- A hopping toy rabbit pushes off with this leg. It should look like a plump haunch and foot.
- Datum: hip axle and the toy's mid-plane; x rearward, y up, seen from the left. Crouched, the x axis rises 4.6° from the floor, which lies 24 mm under the axle.
- From there the leg swings 39°, toes down.
- Lever key: 27 to 35 mm from the mid-plane, 10 mm round with two flats 7 mm apart, lying at 108.5° from x. A 2.3 × 10 mm screw enters its end.
- Chassis wall: 24.2 to 26 mm, with a curved slot 7.4 mm wide at 10.3 mm radius. It starts at 48° and follows the swing. Its ends may take load.
- A cap hides the screw: 13 mm disc, 1.5 mm thick, outer face near 46.5 mm. Two arms, 3 mm wide and 9.4 mm apart over their outsides, carry barbs 5.6 mm under the disc, which stand out 0.55 mm.
- Load: 70 N upward at the paw, 30 mm ahead of the axle.
- 100,000 a year.

The load makes 70 N × 30 mm = 2.1 N m, and a solid foot this thick would sink as it cools. So the leg is an ABS moulding, cored from the inner side, where the body hides the opening. Its walls are about 2 mm on the haunch. Round the paw they grow to about 4 mm, since the core must draw past a rim that turns in by up to 2.4 mm there. The paw cools slowest and may still sink a little.

A boss round the axle holds the key's socket, with 0.04 mm of room at each flat. Over 8 mm of length the load gives about 32 MPa at the edges of the flats. The screw's head bears on a 1.8 mm floor. Two windows cored through the socket leave ledges for the cap's barbs, which so need no slide in the mould. The toes do need one: their two grooves lie across the mould's pull and undercut it by almost 2 mm, so a slide that draws forward must shape them.

A hollow peg, 7 mm thick, runs in the chassis slot. If the leg is forced past its swing, the peg takes up to 2.1 N m / 10.3 mm = 204 N. Webs tie it to the walls up to about 5 mm from the contact, which keeps its bending near 33 MPa.

The sole is rounded, so the foot rolls as it swings.

CAD program (CadQuery, mm):

```python
"""Left hind leg."""

import math
import cadquery as cq

PITCH = 22  # the belly's slope against x; the crank's and levers' places and angles below count from the belly
WALL = 1.8
THIN = 1.5
DRAFT = 1
PLAY = 0.1
GAP = 0.3
LEAD_IN = 0.4
CLEAR_D = 2.5
FAR = 70  # beyond any wall
WELL_Z = 26
LEG_IN, LEG_PART, LEG_MID = 28, 32, 37  # across: the open side, the parting, the middle of the sections
SPLAY = 4
SHANK_CURL, TOE_CURL = 0.3, 2.4  # how far the rim turns in
LEG = {"face": 46.5, "toes": (36.5, 44.5), "stop": (10.3, 48),
       "eggs": [((-0.7, 1.2, LEG_MID), (16.2, 16.8, 14.4), 0), ((-12, -10, LEG_MID), (22, 9, 12.5), -15), ((-20.2, -11.2, LEG_MID), (13.8, 10.3, 12.8), -5), ((-30.3, -7.8, LEG_MID), (13.9, 10.2, 17.7), 12)],
       "stations": [(2, 1, -170, 6), (1, 1, -170, 46), (-1, 0, -168, 84), (-11, -4.5, -168, 90), (-20, -8.5, -175, 90), (-27.5, -8.5, -180, 96),
                    (-30, -8.5, -180, 116), (-30.5, -8.5, -180, 138), (-30.5, -8.5, -180, 158), (-30.5, -8.5, -180, 175)]}
STOP_D, STOP_BORE, RIB_T = 7, 4, 1.2
TOE_GROOVE, TOE_WIDTH, TOE_ARC = 2.5, 2, (-58, 78)  # deep, wide, and how far round the paw it runs
CAP_D, CAP_T = 13, 1.5
CAP_WELL_D, CAP_ARM, CAP_BARB = 9.6, (1, 3, 5.6), (0.55, 1.6)  # two snap arms (thick, wide, long) and their barbs (proud, lead-in)
LEG_HUB_D = 14.6
THROW, HIP_ARM = 5, 15
CRANK_BEARING = 150
HUB_NECK_D = 10
KEY_FLATS = 7
KEY_FROM = 27
KEY_TO = 35
HIP_SWING = math.degrees(math.asin(THROW / HIP_ARM))
HIP_ANGLE = CRANK_BEARING - HIP_SWING


def egg(centre, radii, pitch=0):
    (cx, cy, cz), (a, b, c) = centre, radii
    cos, sin = math.cos(math.radians(-pitch)), math.sin(math.radians(-pitch))

    def outside(x, y, z):
        x, y, z = x - cx, y - cy, z - cz
        u, v, w = (x * cos + y * sin) / a, (y * cos - x * sin) / b, z / c
        size = math.hypot(u, v, w)
        return size * (size - 1) / math.hypot(u / a, v / b, w / c) if size > 0.01 else -min(radii)
    return outside


def faired(rows, steps):
    """The rows of numbers, with a smooth run of steps from each to the next."""
    ends = [[2 * a - b for a, b in zip(rows[0], rows[1])], *rows, [2 * a - b for a, b in zip(rows[-1], rows[-2])]]
    return [[b + t / 2 * (c - a + t * (2 * a - 5 * b + 4 * c - d + t * (3 * (b - c) + d - a))) for a, b, c, d in zip(*ends[k:k + 4])]
            for k in range(len(rows) - 1) for t in (i / steps for i in range(steps))] + [list(rows[-1])]


def blended(first, *others):
    """The first form with the others, each (radius, form), run into it; a negative radius keeps only what lies in both."""
    def outside(*point):
        a = first(*point)
        for radius, form in others:
            b = form(*point)
            fill = max(1 - abs((a - b) / radius), 0) ** 2 * radius / 4
            a = (min(a, b) if radius > 0 else max(a, b)) - fill
        return a
    return outside


def reach(form, start, way):
    """How far it is from a point inside the form to its surface."""
    gap = lambda t: form(start[0] + way[0] * t, start[1] + way[1] * t, start[2] + way[2] * t)
    near, inner = 0, gap(0)
    while (outer := gap(far := near + max(-inner, 1))) < 0:
        near, inner = far, outer
    for _ in range(5):
        t = near - inner * (far - near) / (outer - inner)
        if abs(miss := gap(t)) < 0.002:
            break
        near, inner, far, outer = (t, miss, far, outer) if miss < 0 else (near, inner, t, miss)
    return t


def ring(points):
    """A smooth closed line in two halves of unlike pace, whose ends keep a loft from twisting."""
    count, half = len(points), len(points) // 2
    at = lambda k: points[k % count]
    way = lambda k: ((at(k + 1) - at(k - 1)) * 8 - (at(k + 2) - at(k - 2))) / 12
    return cq.Wire.assembleEdges([
        cq.Edge.makeSpline([at(k + i) for i in range(half + 1)], tangents=[way(k) / pace, way(k + half) / pace],
                           parameters=[pace * i for i in range(half + 1)], scale=False)
        for k, pace in ((0, 1), (half, 2))])


def sculpted(form, stations, steps, spokes, z=0, seam=0.75):
    """The form as one smooth solid, lofted through sections round its spine; both ends close with a small flat."""
    rows, sections = faired(stations, steps), []
    near = lambda end, other: [[a + (b - a) * t for a, b in zip(end, other)] for t in (0.12, 0.4)]
    rows = [rows[0], *near(*rows[:2]), *rows[1:-1], *near(*rows[:-3:-1])[::-1], rows[-1]]
    up = cq.Vector(0, 0, 1)
    for k, (x, y, heading, cone) in enumerate(rows):
        heading, cone = math.radians(heading), math.radians(cone)
        start, axis = cq.Vector(x, y, z), cq.Vector(math.cos(heading), math.sin(heading), 0)
        side = up.cross(axis)
        turns = [2 * math.pi * (i + round(seam * spokes)) / spokes for i in range(spokes)]
        ways = [(side * math.cos(t) + up * math.sin(t)) * math.sin(cone) - axis * math.cos(cone) for t in turns]
        points = [start + way * reach(form, start.toTuple(), way.toTuple()) for way in ways]
        if k in (0, len(rows) - 1):
            middle = sum(points, cq.Vector()) / spokes
            tilt = sum(((a - middle).cross(b - middle) for a, b in zip(points, points[1:] + points[:1])), cq.Vector()).normalized()
            points = [p - tilt * (p - middle).dot(tilt) for p in points]
        sections.append(ring(points))
    return cq.Workplane(obj=cq.Solid.makeLoft(sections))


def loss(height, draft=DRAFT):
    return abs(height) * math.tan(math.radians(draft))


def slab(width, height, x, z0, z1, grow=0):
    """A rectangle about (x, 0) from z0, where it is larger by grow, narrowing by its draft to z1."""
    return (cq.Workplane(cq.Plane((x, 0, z0), (1, 0, 0), (0, 0, z1 - z0)))
            .rect(width + 2 * grow, height + 2 * grow).extrude(abs(z1 - z0), taper=DRAFT / 2))


def post(at, root, tip, d, draft=DRAFT / 2):
    """A boss or a cored hole along Z that has the diameter d at its tip."""
    return cq.Workplane(obj=cq.Solid.makeCone(d / 2 + loss(tip - root, draft), d / 2, abs(tip - root),
                                              cq.Vector(at[0], at[1], root), cq.Vector(0, 0, math.copysign(1, tip - root))))


def spigot(at, root, tip, d, draft):
    """A peg or pilot with a chamfered tip."""
    return post(at, root, tip, d, draft).intersect(post(at, root, tip, d - 2 * LEAD_IN, 45))


def turned(body, angle):
    return body.rotate((0, 0, 0), (0, 0, 1), angle)


def splayed(z):
    return cq.Plane((0, 0, z), (1, 0, 0), (0, math.tan(math.radians(SPLAY)), 1))


def limb(kind, depth=None):
    """The form of a leg, with a flat for its cap; with a depth, the hollow in its inner side."""
    upper, shank, heel, paw = kind["eggs"]
    slope, lean = math.tan(math.radians(2 * DRAFT)), math.tan(math.radians(SPLAY))
    outer = blended(egg(*upper), (7, egg(*shank)), (-3, lambda x, y, z: z - lean * y - kind["face"]), (4, egg(*heel)), (4, egg(*paw)))
    whole = lambda x, y, z: outer(x, y, max(z, LEG_MID)) + slope * min(z - LEG_MID, 0)
    toe_tip = (paw[0][0] - paw[1][0], paw[0][1] + 2)
    curl = lambda x, y: SHANK_CURL + (TOE_CURL - SHANK_CURL) / (1 + (math.dist((x, y), toe_tip) / 17) ** 4)

    def toes(x, y, z):
        along = (math.degrees(math.atan2(y - paw[0][1], paw[0][0] - x)) - TOE_ARC[0]) / (TOE_ARC[1] - TOE_ARC[0])
        run = (1 - min(abs(2 * along - 1), 1) ** 3) ** 2 * min(math.dist((x, y), paw[0][:2]) / 7, 1)
        return TOE_GROOVE * run * sum((1 + ((z - at) / TOE_WIDTH) ** 2) ** -1.5 for at in kind["toes"])

    def outside(x, y, z):
        across = z + lean * y
        inward = min(max(LEG_PART - across, 0) / (LEG_PART - LEG_IN), 1.3)
        return whole(x, y, across) + (curl(x, y) * inward ** 2 + 8 * slope * inward + toes(x, y, z) if depth is None else depth + curl(x, y) + slope * (across - LEG_IN) / 2)

    def floor(x, y, z):
        return (LEG_IN - 5 - z) * math.cos(math.radians(SPLAY)) - y * math.sin(math.radians(SPLAY))
    return blended(outside, (-3, floor))


def key(z0, z1, grow=0):
    """The double flat on a lever's hub; its flats lie along the lever."""
    return (post((0, 0), z0, z1, HUB_NECK_D + 2 * grow - 2 * loss(z1 - KEY_FROM, DRAFT / 2))
            .intersect(slab(LEG_HUB_D, KEY_FLATS, 0, z0, z1, grow)))


def leg_room(kind, depth):
    return (sculpted(limb(kind, depth), kind["stations"], 3, 36, LEG_MID + 1)
            .cut(post((0, 0), FAR, KEY_FROM - 9, LEG_HUB_D - 0.4, DRAFT))
            .cut(post((0, 0), FAR, kind["face"] - CAP_T - depth, CAP_D + 2 * depth - 0.4, DRAFT)))


def cap_windows(kind):
    """Cored through the ends of the key's socket, they leave the ledges under which the cap's barbs catch."""
    ledge = kind["face"] - CAP_T - CAP_ARM[2] + PLAY
    inner, outer = CAP_WELL_D / 2 - CAP_ARM[0] - CAP_BARB[0] - GAP, CAP_WELL_D / 2 + CAP_BARB[0] + PLAY
    window = slab(outer - inner, CAP_ARM[1] + 2 * GAP, (inner + outer) / 2, KEY_FROM - 1, ledge, loss(ledge - KEY_FROM, DRAFT / 2))
    return [turned(window, turn) for turn in (0, 180)]


def leg_ribs(kind):
    """The root of the stop peg with the webs that tie it to the walls."""
    radius, bearing = kind["stop"]
    ribs = [post((radius, 0), FAR, LEG_IN - 6, STOP_D - PLAY / 2),
            slab(RIB_T, 40, radius, FAR, LEG_IN + 2, loss(FAR - LEG_IN, DRAFT / 2) - PLAY),
            slab(radius, 5.6, radius / 2, FAR, LEG_IN + 2, loss(FAR - LEG_IN, DRAFT / 2))]
    return [turned(rib, bearing) for rib in ribs]


def leg(kind, lever_angle):
    radius, bearing = kind["stop"]
    stop = (radius * math.cos(math.radians(bearing)), radius * math.sin(math.radians(bearing)))
    stop_end = WELL_Z - WALL + PLAY

    room = leg_room(kind, THIN)
    for rib in leg_ribs(kind):
        room = room.cut(rib)

    body = (
        sculpted(limb(kind), kind["stations"], 4, 72, sum(kind["toes"]) / 2)
        .intersect(cq.Workplane(splayed(LEG_IN)).rect(4 * FAR, 4 * FAR).extrude(2 * FAR))
        .cut(room)
        .union(post((0, 0), LEG_PART, KEY_FROM, LEG_HUB_D - 1, 3 * DRAFT))
        .union(spigot(stop, LEG_PART, stop_end, STOP_D - PLAY, DRAFT / 2))
        .cut(post(stop, stop_end - 1, kind["face"] - 3.2, STOP_BORE - GAP))
        .cut(post((0, 0), kind["face"] + 1, kind["face"] - CAP_T, CAP_D + 0.4))
        .cut(post((0, 0), kind["face"], KEY_TO + WALL, CAP_WELL_D, DRAFT))
        .cut(turned(key(KEY_FROM - 1, KEY_TO, PLAY / 2), lever_angle - PITCH))
        .cut(cq.Workplane("XY", origin=(0, 0, KEY_FROM)).circle(CLEAR_D / 2).extrude(FAR - KEY_FROM))
    )
    for window in cap_windows(kind):
        body = body.cut(turned(window, lever_angle - PITCH))
    return body


result = leg(LEG, HIP_ANGLE)
```
